A small battery pack hangs under the side of a rover. This part lies between the pack and the mounting tube above it, and carries the hanging rods.

- Pack: 167 mm long, 60 mm wide, 1.15 kg. Its flat top meets the part, and it must not slide lengthwise. Its middle lies 12.5 mm to one side of the tube's and the rods' line.
- Mounting tube: 25.4 mm wide, 127 mm long, flat underside. Two M4 bolts come up through the part into it, 50 mm each side of the middle. Their heads are 7 mm across and 4 mm high, and must not touch the pack.
- Two M4 rods hang from the part, 104.5 mm each side of the middle, and hold a bar under the pack.
- Jolts: five times the pack's weight.
- Two a year, for outdoor use.

This is a short beam, held at two bolts and pulled down at its ends. Five times 1.15 kg is 56 N, or 28 N a rod, acting 54.5 mm outside the bolts: 1.5 N m. A bar of 20 x 12 mm is weakest at the counterbores, where that gives about 5 MPa. The pack hangs 12.5 mm off the rods' line, so it also twists each end with 0.35 N m, which adds about 0.5 MPa of shear. ABS carries both easily, so I print it.

The plan is a plain slot shape, 229 mm long, with a 4.4 mm hole at each rod. Two 8 mm high shoulders embrace the pack's ends with 0.2 mm of room each, so a jolt can't slide it along.

The bolts' heads sit in 8.5 mm counterbores, 4.6 mm deep. That puts them 0.6 mm below the face on which the pack rests.

CAD program (build123d, mm):

```python
"""Pack saddle, drawn upside down: z = 0 is the face that meets the pack's top, and +z points down in the rover. x runs along the pack."""

from math import copysign
from build123d import *

TUBE = 25.4
PRINT_PLAY = 0.2  # a side, where a print slides into or over its mate
NARROW_BRACE = (50.8, 16, [(38, 0), (16, 0)], [(41, 0), (16, 0)])
BAY_Y = 50.8
BATTERY = (181, 167, 76)
HANGER_Y = BAY_Y + TUBE / 2 + NARROW_BRACE[3][0][0]
SADDLE_HEIGHT = 12
SADDLE_SUNK = 4.6
PACK_BOLTS = (-50, 50)
Z = Vector(0, 0, 1)
FOOT = (Align.CENTER, Align.CENTER, Align.MIN)
BOTH = (1, -1)
SUB = Mode.SUBTRACT


def facing(origin, way):
    return Location(Plane(tuple(origin), z_dir=way))


def rods(d, points, way, length, mode=Mode.ADD):
    with Locations(*[facing(p, way) for p in points]):
        Cylinder(d / 2, length, align=FOOT, mode=mode)


def holes(d, points, way, depth):
    rods(d, points, way, depth, SUB)


def block(xs, ys, zs, mode=Mode.ADD):
    with Locations((min(xs), min(ys), min(zs))):
        Box(abs(xs[1] - xs[0]), abs(ys[1] - ys[0]), abs(zs[1] - zs[0]), align=Align.MIN, mode=mode)


def cradle_bar(height, stops=()):
    """A battery lies on z = 0, between two shoulders; an arm runs out to a lug at each of the stops along y."""
    half = BATTERY[1] / 2 + PRINT_PLAY
    with BuildSketch() as plan:
        SlotCenterToCenter(2 * HANGER_Y, 20)
        for y in stops:
            with Locations((0, y / 2)):
                RectangleRounded(26, abs(y) + 20, 5)
    extrude(plan.sketch, -height)
    for s in BOTH:
        block((s * half, s * (half + 8)), (-7, 7), (0, 8))
    for y in stops:
        block((-10, 10), (y + copysign(PRINT_PLAY, y), y + copysign(8, y)), (0, 14))
    holes(4.4, [(s * HANGER_Y, 0, 0) for s in BOTH], -Z, height)


with BuildPart() as saddle:
    cradle_bar(SADDLE_HEIGHT)
    holes(4.4, [(x, 0, 0) for x in PACK_BOLTS], -Z, SADDLE_HEIGHT)
    holes(8.5, [(x, 0, 0) for x in PACK_BOLTS], -Z, SADDLE_SUNK)

result = saddle.part
```
